Where the tether reaches a crawling robot's rump, its lines must be held so that a snag of 80 N does not pull on the sampler or the plugs. Three lines run side by side with their centres in one plane: a 10 x 7 mm polyethylene tube in the middle, a 7 x 4 mm one 8.7 mm to one side, and a 5 mm bundle of wires 9 mm to the other. They lie in a base 14 mm long and 40 mm wide, whose top face is 0.15 mm below that plane, with M3 threads 15.5 mm either side of the middle tube. The base's half grooves, 10, 7.5 and 5 mm wide, are centred on that same plane, and two ribs 0.3 mm high cross each of them, 3.5 mm either side of mid-length. Design what closes over them. It is opened whenever a tube is changed, and two are made a year.

The cap has to grip without crushing the tubes, so its travel is limited. It starts 0.15 mm above the centre plane and is drawn down 0.3 mm until it seats on the base. After that, more torque on the screws adds no squeeze.

Two ribs, 0.3 mm high, cross each groove. Seated, they reach 0.6 mm inside the free outline of the 10 mm tube; with the base's ribs opposite, it is squeezed by 0.9 mm in all. The 7 mm tube has the same 1.5 mm wall on a smaller radius, which makes it (4.25 / 2.75)^3 = 3.7 times as stiff. Its groove is therefore 7.5 mm wide, and the ribs reach in by only 0.35 mm, or 0.4 mm in all with the base's. These two grooves would meet in a knife edge, so the web between them is cut away.

It is printed in PA12, 14 x 40 x 12.5 mm, with the grooves upright. About 7.6 mm of depth remains over the largest groove to resist bending. The M3 heads sit in deep wells. The grip remains to be pull-tested.

CAD program (CadQuery, mm):

```python
"""Clamp cap. Drawn down until it seats on the base, which limits its squeeze to about 250 N and its stress to 12 MPa."""

import cadquery as cq

WHITE_D = 10
BLACK_D = 7
CLAMP_L = 14
CLAMP_W = 40
CLAMP_CAP = 12.5
CLAMP_GAP = 0.3
CLAMP_SCREW = 15.5
CLAMP_SEAT, RIB_PITCH, RIB_W, RIB_H = 4.5, 7, 2, 0.3  # two ribs in each groove bite what lies in it
BLACK_GROOVE = BLACK_D + 0.5  # only the ribs close on this thick-walled tube
BESIDE = (WHITE_D + BLACK_D) / 2 + 0.2  # from one tube's middle to the other's, where they are bound
WIRES_SIDE = 9
WIRES_D = 5


def clamp_groove(y, d):
    ribs = [p for x in (RIB_PITCH / 2, -RIB_PITCH / 2) for p in ((x + RIB_W / 2, d / 2), (x + RIB_W / 6, d / 2 - RIB_H), (x - RIB_W / 6, d / 2 - RIB_H), (x - RIB_W / 2, d / 2))]
    return (
        cq.Workplane("XY")
        .polyline([(-2 * CLAMP_L, 0), (2 * CLAMP_L, 0), (2 * CLAMP_L, d / 2), *ribs, (-2 * CLAMP_L, d / 2)])
        .close()
        .revolve(360, (0, 0, 0), (1, 0, 0))
        .translate((0, y, 0))
    )


def clamp_grooves():
    web = cq.Workplane("YZ").center(-WHITE_D / 2, 0).circle((BLACK_D - 1) / 2).extrude(CLAMP_L * 2, both=True)
    return [clamp_groove(0, WHITE_D), clamp_groove(-BESIDE, BLACK_GROOVE), clamp_groove(WIRES_SIDE, WIRES_D), web]


cap = (
    cq.Workplane("XY")
    .workplane(offset=CLAMP_GAP / 2)
    .rect(CLAMP_L, CLAMP_W)
    .extrude(CLAMP_CAP)
    .edges("|Z")
    .fillet(4)
    .faces(">Z")
    .edges()
    .fillet(1.5)
)
for groove in clamp_grooves():
    cap = cap.cut(groove)

result = (
    cap.faces(">Z")
    .workplane(origin=(0, 0, 0))
    .pushPoints([(0, side * CLAMP_SCREW) for side in (1, -1)])
    .cboreHole(3.4, 6, CLAMP_GAP / 2 + CLAMP_CAP - CLAMP_SEAT)
)
```
